The clear, rather brittle jug of a citrus juicer has a hollow handle that is open along its back. A piece is needed to close it and to give the palm a smooth surface. Lengths run down the back from the handle's top corner (taken as sharp, though it is rounded by 19.5), depths inward from its back face, in mm.
- The handle is 22 wide. Its channel is 17.6 wide and runs from 23.5 to 109.8, measured at the lower window's outer edge. Its lower end wall slants, from 110.7 at the back face to 108.7 at 4.5 deep.
- Each end wall has a window, 7 wide, whose outer edge lies 2 deep and whose inner edge about 5.
- A tongue of the strainer covers the handle down to 20 and stands 4 proud.
- The palm bears the full juicer's weight, about 17 N.
- Fitting must not crack the jug's end walls.
- Wash water must be able to leave by the lower window.
- 200,000 a year.

ABS is tough enough to snap in and keeps a good surface in the hand, so I mould the insert from it. The outer skin is 2 mm thick and stands 3.7 mm proud, nearly level with the tongue, from which it keeps a 0.3 mm gap. Below it a hollow plug, 17.3 mm wide and 4.5 mm deep, centres it in the channel.

Each end has a barb that catches 0.7 mm behind its window's edge, the upper one 6 mm wide and the lower one 2. Two barbs forced in at once would strain both brittle end walls. So the plug stops 1.2 mm short of the channel's lower end, measured at the window. At the plug's inner edge the slanting wall leaves only 0.2 mm, which keeps the fitted insert from sliding down off its upper barb. The insert can start 1 mm low and tilted, slide its upper barb under the end wall, and then swing home. Only the lower barb has to snap.

On a closed plug wall that barb would have no spring. With 0.1 mm of play at the top it must give way by 0.6 mm, and the 1.3 mm wall that carries it would be strained by 1.5 × 1.3 × 0.6 / 2.7² = 16%, where ABS bears about 2%. The brittle end wall would have to yield instead and might crack. So a 1 mm slot parts the plug's lower end wall from the skin, from one side wall round the corner to a cut that runs from 1.5 to 4 mm beyond the wall's middle. The barb takes only the 2 mm next to the cut. The wall bends as a tongue, which measures over 10 mm round the corner to the barb and is strained by at most 1.5 × 1.3 × 0.6 / 10² = 1.2%. The mould's slide that forms the barb's catch forms the slot too. The corner beyond the cut stays joined to the skin and still stops the insert from sliding down, after 0.3 mm of the upper barb's 0.7. The barbs leave part of each window open, but without the cut the 4.5 mm deep plug would stand in front of the lower one. It would leave the water a slit of less than 0.5 mm, which can hold it back. The cut bares 2 mm of that window's width, and through it the channel drains.

The model, in FreeCAD:

```python
"""Handle insert. x runs down the handle's back, z out of it."""

import math

import FreeCAD as App
import Part
from FreeCAD import Vector

WALL = 2
PLAY = 0.3
JUG_WALL = 2.2
HANDLE_W, HANDLE_EDGE = 22, 7
SEAM, WEB, HANDLE_L = 20, 21.5, 112
INSERT_DEEP = 4.5
CATCHES, CATCH_W, CATCH_DEEP, BARB = (WEB + WALL, 109.8), (6, 2), 2.2, 0.7  # in the channel's two ends
SLOT, SLOT_IN, CUT = 1, 6, (1.5, 4)  # they free the lower barb's tongue
RIM_H = 4
KEY_T = 1.3
LOCATED = 0.1
CHANNEL = HANDLE_W / 2 - JUG_WALL

X, Y, Z = Vector(1, 0, 0), Vector(0, 1, 0), Vector(0, 0, 1)


def block(top, end, y, radius, height, taper):
    """A rectangle from top to end, its corners at the end rounded, drawn up and narrowed."""
    inset = height * math.tan(math.radians(taper))
    x_mid, y_mid = end - radius, y - radius
    # wedges narrow along their y, so they are stood up
    body = Part.makeWedge(
        top, 0, -y, -y + inset, top + inset, x_mid, height, y, y - inset, x_mid
    ).rotated(Vector(), X, 90)
    tip = Part.makeWedge(
        x_mid, 0, -y_mid, -y_mid, x_mid, end, height, y_mid, y_mid, end - inset
    ).rotated(Vector(), X, 90)
    corners = []
    for way, turn in ((-1, -90), (1, 0)):
        corner = Part.makeCone(radius, radius - inset, height, Vector(), Z, 90)
        corner = corner.rotated(Vector(), Z, turn)
        corners.append(corner.translated(Vector(x_mid, way * y_mid, 0)))
    return body.multiFuse([tip] + corners).removeSplitter()


def across(corners, half):
    """A side view, drawn out to both sides."""
    points = [Vector(x, -half, z) for x, z in corners]
    return Part.Face(Part.makePolygon(points + points[:1])).extrude(Y * (2 * half))


start, half, rib, high = SEAM + PLAY, HANDLE_W / 2, CHANNEL - PLAY / 2, RIM_H - PLAY

side = across([(0, 0), (HANDLE_L + 0.5, 0), (HANDLE_L - 3, high), (0, high)], HANDLE_W)
top_edge = max(side.Edges, key=lambda e: (round(e.CenterOfMass.z, 3), e.CenterOfMass.x))
side = side.makeFillet(9, [top_edge])
piece = block(start, HANDLE_L + 1, half, HANDLE_EDGE, RIM_H, 2).common(side)

# a hollow plug in the handle's channel
top, end = CATCHES[0] + LOCATED, CATCHES[1] - 1.2
plug = block(top, end, rib, 5.5, INSERT_DEEP, 1).rotated(Vector(), X, 180)
hollow = block(
    top + KEY_T, end - KEY_T, rib - KEY_T, 5.5 - KEY_T, INSERT_DEEP + high - WALL, 1
).translated(Vector(0, 0, -INSERT_DEEP))
piece = piece.fuse(plug).cut(hollow)

# a slot under the skin, round one corner, and a cut turn the lower end wall into a tongue
for y, deep in ((-half, SLOT), (CUT[0], INSERT_DEEP + 1)):
    room = Part.makeBox(8, CUT[1] - y, deep, Vector(end - SLOT_IN, y, -deep))
    piece = piece.cut(room)

middles = (0, CUT[0] - CATCH_W[1] / 2)  # the lower barb ends at the cut
for s, way, root, wide, y in zip(CATCHES, (-1, 1), (0.8, 2), CATCH_W, middles):  # a barb at each end
    barb = across(
        [
            (s - way * root, -CATCH_DEEP - 2.1),
            (s + way * BARB, -CATCH_DEEP - 0.5),
            (s + way * BARB, -CATCH_DEEP),
            (s - way * root, -CATCH_DEEP),
        ],
        wide / 2,
    ).translated(Vector(0, y, 0))
    piece = piece.fuse(barb)

result = piece.removeSplitter()
Part.show(result)
```
